A bent aluminium tube, 20 mm outside with a 1.5 mm wall, carries the shoulder straps of a load-carrying exoskeleton. Each of its two legs is held to the side of a frame by two M5 screws that pass right through the tube, 12 and 42 mm from its open end. Design what keeps these screws from crushing the tube when each is tightened to about 5 kN. The tube is straight for the first 180 mm. It is used in rain, and 40 are needed a year.

Two short spacer sleeves would do, but they are awkward to hold in line inside a tube. One solid plug supports both screws and closes the open end against mud.

It is turned from 6061-T6 bar to 16.9 mm, which leaves 0.1 mm in the 17 mm bore for adhesive. At 50 mm long it sits flush with the tube's end and reaches 8 mm past the centre of the upper screw. The inner end has a 1 mm chamfer, so that it enters easily.

Two 5.5 mm cross holes clear the screws. A flat 9.5 mm head touches the round tube only along its crown, on 2 mm at either side of the hole, and there 5 kN would dent the wall even with the plug behind it. So each head needs a saddle washer at least as wide, hollowed to a 10 mm radius. Spread over the ring between head and hole, 47 mm², 5 kN is then 106 MPa, well below the alloy's yield. Anodising protects the exposed end.

The model, in OpenSCAD:

```openscad
// Bar plug. z runs up the tube from midway between the screws; the tube's open end is at z = -27.

$fn = 96;

LEAD = 0.5;
CLEAR_5 = 5.5;

BAR_D = 20;
BAR_WALL = 1.5;
BAR_TAIL = 27;
BAR_SCREWS = [-15, 15];
BAR_PLUG_D = BAR_D - 2 * BAR_WALL - 0.1;  // keeps the screws from crushing the tube
BAR_PLUG_END = 23;
BAR_PLUG_CHAMFER = 1;

module turned_bar_plug() {
    r = BAR_PLUG_D / 2;
    rotate_extrude()
        polygon([
            [0, -BAR_TAIL],
            [r - LEAD, -BAR_TAIL],
            [r, -BAR_TAIL + LEAD],
            [r, BAR_PLUG_END - BAR_PLUG_CHAMFER],
            [r - BAR_PLUG_CHAMFER, BAR_PLUG_END],
            [0, BAR_PLUG_END]
        ]);
}

difference() {
    turned_bar_plug();
    for (z = BAR_SCREWS)
        translate([0, BAR_D / 2, z])
            rotate([90, 0, 0])
                cylinder(d = CLEAR_5, h = BAR_D);
}
```
